Behind a cabinet door, a flat lock rod slides 16.3 mm up and down and has to be held close to the door skin without jamming, at six places per door and 1,800 a year in all. At each place an M4 stud stands 10 mm out of the skin and passes through a slot 6.6 mm wide in the rod, which is 13 mm wide and nominally 6 mm thick, before plate tolerance and a coat of hot-dip zinc. The lock's pins try to pull the rod off the door, with up to 130 N at the worst guide, and the place is damp and never greased.

Spacer, bearing and retainer can be one piece here: a nut with a round neck. The neck is 6 mm across, which leaves 0.3 mm to each side of the slot, and 6.8 mm long. It tightens against the skin, not the rod, so the rod keeps 0.8 mm for thick plate and zinc however hard the nut is driven.

The head is a hexagon of 8 mm across flats. With the rod centred it overlaps the slot by at least 0.7 mm on both sides; when the rod lies against the neck, 0.4 mm is left on one side. It stays within the rod's width. At 3.2 mm high it brings the nut to 10 mm, so the M4 thread uses the whole stud.

Around the thread the neck has 15.7 mm² of metal; 130 N on it is 8 MPa.

Brass does not rust, and still slides dry on zinc where its plating wears through. It also cuts quickly, which counts at 1,800 a year: the nut is turned from hexagon bar, so its flats need no milling. It is then nickel-plated.

The part in FreeCAD (millimetres):

```python
"""Guide nut."""

import math

import FreeCAD as App
import Part
from FreeCAD import Vector

ROD_T = 6
ROD_PLAY = 0.4
GUIDE_D, GUIDE_FLATS, GUIDE_H = 6, 8, 10
GUIDE_NECK = ROD_T + 2 * ROD_PLAY  # it seats on the door


def hexagon(z, flats, depth):
    r = flats / 2 / math.cos(math.radians(30))
    points = [
        Vector(r * math.cos(math.radians(a)), r * math.sin(math.radians(a)), z)
        for a in range(0, 360, 60)
    ]
    outline = Part.makePolygon(points + points[:1])
    return Part.Face(outline).extrude(Vector(0, 0, depth))


nut = Part.makeCylinder(GUIDE_D / 2, GUIDE_NECK)
nut = nut.fuse(hexagon(GUIDE_NECK, GUIDE_FLATS, GUIDE_H - GUIDE_NECK))
nut = nut.cut(Part.makeCylinder(4 / 2, GUIDE_H))  # M4

result = nut.removeSplitter()
Part.show(result)
```
